We need the link between a reducer's output and a robot's forearm. Zero is the output's face; z points to the forearm.

The output is a disc of 76 mm with twelve M4 threads on a 57 circle. Round it the reducer's fixed parts and screw heads reach up to z -8, out to a radius of 58.

The forearm's collar rests at z 1. It has a centring seat of 88 mm, 6 deep, and eight 6.6 mm holes on a 116 circle, with the screws coming from its far side. A fixed case with a 149 mm opening surrounds everything.

A plastic cable guard, 27 mm across, must be held straight on the axis; it reaches 67 mm back from z 0 through the reducer's hollow shaft.

The forearm bends the joint with up to 420 N m and twists it with 98. Quantity: 2,000 a year.

Between the fixed screw heads at z -8 and the collar at z 1 there are only 9 mm, and in them M6 threads must hold the forearm. That calls for steel. I turn the hub from a C45 slug, drill it and blacken it.

The rim is 130 mm across and 8 thick, from z -7 to 1: it clears the heads by 1 mm and gives the M6 screws eight full threads. A recess of 76 mm slips over the output disc and centres the hub. A 6 mm web lies on the disc under the twelve M4 screws. With 420 N m, the most loaded of them sees 4 × 420 / (12 × 0.057) = 2.5 kN.

The web's front forms the forearm's pilot, 87.96 mm across and 5 high. In the middle a nose, 38 mm across, runs on to z 18. Its 27 mm bore thus grips the guard over 18 mm and keeps the long free end straight.

CAD program (CadQuery, mm):

```python
"""J4 hub. The output's face, zero in the brief, lies at z = 187 here."""

import cadquery as cq

COLLAR_Z = 188

LEAD_IN = 0.5
SLIP = 0.04

J4_SEAT = 166
J4_OUTPUT = (76, 21)
J4_BORE = 29
HUB_SCREWS_CIRCLE, HUB_SCREWS_COUNT, HUB_SCREWS_CLEARANCE, HUB_SCREWS_GRIP = 57, 12, 4.5, 6
FOREARM_PILOT = 88
COLLAR_SCREWS_CIRCLE, COLLAR_SCREWS_COUNT, COLLAR_SCREWS_M = 116, 8, 6

HUB_R, HUB_BACK, HUB_NOSE, J4_TUBE = 65, COLLAR_Z - 8, COLLAR_Z + 17, J4_BORE - 2
HUB_SEAT = J4_SEAT + J4_OUTPUT[1]
HUB_FACE = HUB_SEAT + HUB_SCREWS_GRIP
HUB_NOSE_R = 19

# flange, forearm pilot and nose
hub = (
    cq.Workplane("XY", origin=(0, 0, HUB_BACK))
    .circle(HUB_R)
    .extrude(COLLAR_Z - HUB_BACK)
    .faces(">Z").edges().chamfer(LEAD_IN)
    .faces(">Z").workplane()
    .circle((FOREARM_PILOT - SLIP) / 2)
    .extrude(HUB_FACE - COLLAR_Z)
    .faces(">Z").edges().chamfer(LEAD_IN)
    .faces(">Z").workplane()
    .circle(HUB_NOSE_R)
    .extrude(HUB_NOSE - HUB_FACE)
)

# seat for the output, and the tube's bore
hub = (
    hub.faces("<Z").workplane()
    .cboreHole(J4_TUBE, J4_OUTPUT[0], HUB_SEAT - HUB_BACK)
    .faces("<Z or >Z").edges().chamfer(LEAD_IN)
)

# reducer screws
hub = (
    hub.copyWorkplane(cq.Workplane("XY", origin=(0, 0, HUB_FACE)))
    .polarArray(HUB_SCREWS_CIRCLE / 2, 0, 360, HUB_SCREWS_COUNT)
    .hole(HUB_SCREWS_CLEARANCE)
)

# collar screws
hub = (
    hub.copyWorkplane(cq.Workplane("XY", origin=(0, 0, COLLAR_Z)))
    .polarArray(COLLAR_SCREWS_CIRCLE / 2, 0, 360, COLLAR_SCREWS_COUNT)
    .hole(COLLAR_SCREWS_M)
)

result = hub
```
